Front cover of a 40 mm air cylinder; it also carries the bearings of three moving rods. Datum: outer face centre, z into the cylinder, port side y = -27.25.

- On the axis: rod 11.95 mm; plastic bush 14.06 x 7.5 mm; outside it a 17 mm seal, 5 mm high, with a 19.2 mm bead 2 to 4 mm above its inner face.
- At (19,-19) and (-19,19): rods 7.96 mm, bushes 10.06 x 13 mm.
- All bushes have barbs 0.4 mm proud, ending 1.8 mm from the inner end.
- Barrel: 54.5 mm square, face at z = 15, bore opening to 41.2 mm at 20° a side; O-ring 41.5 x 1.
- Barrel's switch slots, which run on through the cap: two on each side but the port's, 15 mm apart, 5.3 mm wide at the mouth, floors 22 mm from the middle.
- Screws at (-19,-19) and (19,19): heads 11.7 x 8 mm, shanks 9 mm.
- G1/8 at x = 8, z = 8.2. Air must arrive inside a buffer ring, 28 to 33.6 mm, that strikes z = 15 with 5 kN.

15 bar proof; 10,000 yearly.

Three rods bind unless their seats are parallel. So the seal seat, bush bore and guide bores are all cut from the outer face in one clamping, in a milled slice of 6061-T6 profile. It is anodised.

The centre steps down from a 17 mm seal seat, 5.5 mm deep, to a 14 mm bush seat and a 12.5 mm hole. With the 1 mm air recess on the inner face, that leaves a 1 mm ledge behind the bush. The guide seats are 10 x 13 mm with a 2 mm ledge. Grooves 0.5 mm deep catch the bushes' barbs, and a 19.3 mm groove catches the seal's bead.

Air cannot run straight to the middle, where the bush sits. The 4 mm passage stops 8 mm short and meets a 4.5 mm riser, which opens inside the buffer ring.

Towards the barrel there are a conical pilot ring and a 0.75 mm deep O-ring groove. The 9.1 mm screw holes fit the shanks and set the cap's angle to the barrel.

The part in CadQuery (millimetres):

```python
"""Bearing cap."""

from math import radians, sqrt, tan
import cadquery as cq

BODY_SIZE = 54.5
SIDE_FLAT = 17  # the left and right sides are flat this far from the middle, then curve in
SIDE_R = 22
CORNER_R = 1.5
EDGE_BREAK = 0.25
HOLE_SQUARE = 38  # ISO 21287, size TG
SLOT_PITCH = 15
SLOT_FLOOR = 22
NOTCH_MOUTH = 5.8  # of the cap's slots, wider than the barrel's
SLOT_LIP = 1.9
SLOT_UNDERCUT = 0.6
SLOT_R = 0.5
SLOT_FLOOR_R = 0.8
CAP_T = 15
BORE_MOUTH_D = 41.2  # of the lead-in at each end, wider than the piston's free lips
BORE_LEAD_ANGLE = 20
PILOT_D = 40.9  # at its foot; above that it is a cone, which centres in the bore's lead-in
PILOT_PLAY = 0.1
PILOT_INSIDE_D = 38  # leaves the squeezed buffer room to bulge
PILOT_H = 0.9
RING_GROOVE_D = 43.5
RING_GROOVE_DEPTH = 0.75
AIR_RECESS_D = 27
AIR_RECESS_DEPTH = 1
SCREW_SEAT_D = 12
SCREW_SEAT_DEPTH = 8.2
SCREW_HOLE_D = 9.1  # fits the flange screw's shank, so that the two screws clock the cap
LEAD_IN = 0.3
DRILL_POINT = 140
PORT_D = 9.728
PORT_CORE_D = 8.8
PORT_THREAD_DEPTH = 8
PORT_DEPTH = 9.5
PORT_OFFSET = 8
PORT_FROM_END = 8.2
PASSAGE_D = 4
SEAL_SEAT_D = 17
SEAL_SEAT_DEPTH = 5.5
SEAL_GROOVE_D = 19.3
SEAL_GROOVE_FROM = 1.5
SEAL_GROOVE_W = 2
ROD_BUSH_D = 14
ROD_BUSH_L = 7.5
ROD_HOLE_D = 12.5
GUIDE_BUSH_D = 10
GUIDE_BUSH_L = 13
GUIDE_HOLE_D = 8.6
BARB_GROOVE_DEPTH = 0.5
BARB_GROOVE_FLOOR = 0.55  # short of the floor of the bush's seat
BARB_GROOVE_W = 1.5
FRONT_PASSAGE_END = 8  # short of the middle plane, where the riser meets it
RISER_D = 4.5
RISER_FLOOR = 7.5
HOLE_CHAMFER = 0.2
HALF = HOLE_SQUARE / 2
RISING = [(-HALF, -HALF), (HALF, HALF)]  # screws
FALLING = [(HALF, -HALF), (-HALF, HALF)]  # guide rods
PORT_FACE = -BODY_SIZE / 2
BORE_SLOPE = tan(radians(BORE_LEAD_ANGLE))
PILOT_FOOT = (BORE_MOUTH_D - PILOT_PLAY - PILOT_D) / 2 / BORE_SLOPE
PILOT_TOP_D = BORE_MOUTH_D - PILOT_PLAY - 2 * PILOT_H * BORE_SLOPE


def point_length(d):
    """Length of a drill's point."""
    return d / 2 / tan(radians(DRILL_POINT / 2))


def turned(points):
    """A closed half section (radius, height), revolved about Z."""
    return cq.Workplane("XZ").polyline(points).close().revolve(360, (0, 0), (0, 1))


def hole(*steps, lead=0, point=False):
    """A stepped hole down from z = 0: steps are (diameter, depth), with a chamfer at the mouth and a drill's point."""
    points, top = [(0, 0), (steps[0][0] / 2 + lead, 0)], lead
    for d, depth in steps:
        points += [(d / 2, -top), (d / 2, -depth)]
        top = depth
    points.append((0, -top - point * point_length(steps[-1][0])))
    return turned(list(dict.fromkeys(points)))


def outline(mouth):
    """The cap's block, whose section follows the barrel's: flat at the ports and the back, curved in at the sides, six slots."""
    half = BODY_SIZE / 2
    corner = half - SIDE_R + sqrt(SIDE_R**2 - (half - SIDE_FLAT) ** 2)
    narrow, wide = mouth / 2, mouth / 2 + SLOT_UNDERCUT
    flank = [(half + 1, narrow), (half - SLOT_LIP, narrow), (half - SLOT_LIP - SLOT_UNDERCUT, wide), (SLOT_FLOOR, wide)]
    block = (
        cq.Workplane("XY")
        .moveTo(-corner, -half)
        .lineTo(corner, -half)
        .radiusArc((half, -SIDE_FLAT), -SIDE_R)
        .lineTo(half, SIDE_FLAT)
        .radiusArc((corner, half), -SIDE_R)
        .lineTo(-corner, half)
        .radiusArc((-half, SIDE_FLAT), -SIDE_R)
        .lineTo(-half, -SIDE_FLAT)
        .radiusArc((-corner, -half), -SIDE_R)
        .close()
        .extrude(CAP_T)
    )
    block = block.edges("|Z").filter(lambda e: abs(e.Center().y) > SIDE_FLAT + 1).fillet(CORNER_R)

    slot = cq.Workplane("XY").polyline(flank + [(x, -y) for x, y in reversed(flank)]).close().extrude(CAP_T)
    for side in (0, 90, 180):
        for y in (-SLOT_PITCH / 2, SLOT_PITCH / 2):
            block = block.cut(slot.translate((0, y, 0)).rotate((0, 0, 0), (0, 0, 1), side))

    def in_slot(e):
        return min(abs(e.Center().x), abs(e.Center().y)) < SIDE_FLAT - 1

    def on_floor(e):
        return max(abs(e.Center().x), abs(e.Center().y)) < SLOT_FLOOR + 0.1

    block = block.edges("|Z").filter(lambda e: in_slot(e) and not on_floor(e)).fillet(SLOT_R)
    return block.edges("|Z").filter(on_floor).fillet(SLOT_FLOOR_R)


def from_below(tool, x, y, z=0):
    """A hole that starts on a face that looks down."""
    return tool.rotate((0, 0, 0), (1, 0, 0), 180).translate((x, y, z))


def on_port_side(tool, x, z):
    """A hole that starts on the port side."""
    return tool.rotate((0, 0, 0), (1, 0, 0), 90).translate((x, PORT_FACE, z))


def cap_body(passage_end):
    """The cap without its bearing seats and riser: pilot ring, O-ring groove, air recess, two screw seats, and the port with its passage.
    The cap lies on its outer face, with z into the cylinder."""
    top, floor = CAP_T + PILOT_H, CAP_T - RING_GROOVE_DEPTH
    pilot, inside = PILOT_D / 2, PILOT_INSIDE_D / 2
    cap = outline(NOTCH_MOUTH).faces("|Z").edges().chamfer(EDGE_BREAK)
    cap = cap.union(turned([(inside, CAP_T), (pilot, CAP_T), (pilot, CAP_T + PILOT_FOOT), (PILOT_TOP_D / 2, top), (inside, top)]))
    cap = cap.cut(turned([(pilot, floor), (RING_GROOVE_D / 2, floor), (RING_GROOVE_D / 2, CAP_T), (pilot, CAP_T)]))
    cap = cap.cut(hole((AIR_RECESS_D, AIR_RECESS_DEPTH)).translate((0, 0, CAP_T)))

    screw_seat = hole((SCREW_SEAT_D, SCREW_SEAT_DEPTH), lead=HOLE_CHAMFER)
    screw_hole = hole((SCREW_HOLE_D, CAP_T - SCREW_SEAT_DEPTH), lead=HOLE_CHAMFER)
    for x, y in RISING:
        cap = cap.cut(from_below(screw_seat, x, y)).cut(from_below(screw_hole, x, y, SCREW_SEAT_DEPTH))

    port = hole((PORT_D, PORT_THREAD_DEPTH), (PORT_CORE_D, PORT_DEPTH), lead=HOLE_CHAMFER, point=True)
    passage = hole((PASSAGE_D, BODY_SIZE / 2 - passage_end), point=True)
    cap = cap.cut(on_port_side(port, PORT_OFFSET, PORT_FROM_END))
    return cap.cut(on_port_side(passage, PORT_OFFSET, PORT_FROM_END))


bush_floor = SEAL_SEAT_DEPTH + ROD_BUSH_L
cap = cap_body(FRONT_PASSAGE_END)
rod_hole = hole((SEAL_SEAT_D, SEAL_SEAT_DEPTH), (ROD_BUSH_D, bush_floor), (ROD_HOLE_D, CAP_T), lead=LEAD_IN)
cap = cap.cut(from_below(rod_hole, 0, 0))
cap = cap.cut(
    turned(
        [
            (0, SEAL_SEAT_DEPTH),
            (ROD_BUSH_D / 2 + LEAD_IN, SEAL_SEAT_DEPTH),
            (ROD_BUSH_D / 2, SEAL_SEAT_DEPTH + LEAD_IN),
            (0, SEAL_SEAT_DEPTH + LEAD_IN),
        ]
    )
)
cap = cap.cut(cq.Workplane("XY", origin=(0, 0, SEAL_GROOVE_FROM)).circle(SEAL_GROOVE_D / 2).extrude(SEAL_GROOVE_W))

guide_hole = hole((GUIDE_BUSH_D, GUIDE_BUSH_L), (GUIDE_HOLE_D, CAP_T), lead=LEAD_IN)
for x, y in FALLING:
    cap = cap.cut(from_below(guide_hole, x, y))

for places, seat, floor in (([(0, 0)], ROD_BUSH_D, bush_floor), (FALLING, GUIDE_BUSH_D, GUIDE_BUSH_L)):
    cap = cap.cut(
        cq.Workplane("XY", origin=(0, 0, floor - BARB_GROOVE_FLOOR - BARB_GROOVE_W))
        .pushPoints(places)
        .circle(seat / 2 + BARB_GROOVE_DEPTH)
        .extrude(BARB_GROOVE_W)
    )

riser = hole((RISER_D, CAP_T - RISER_FLOOR), point=True)
cap = cap.cut(riser.translate((PORT_OFFSET, -FRONT_PASSAGE_END, CAP_T)))

result = cap
```
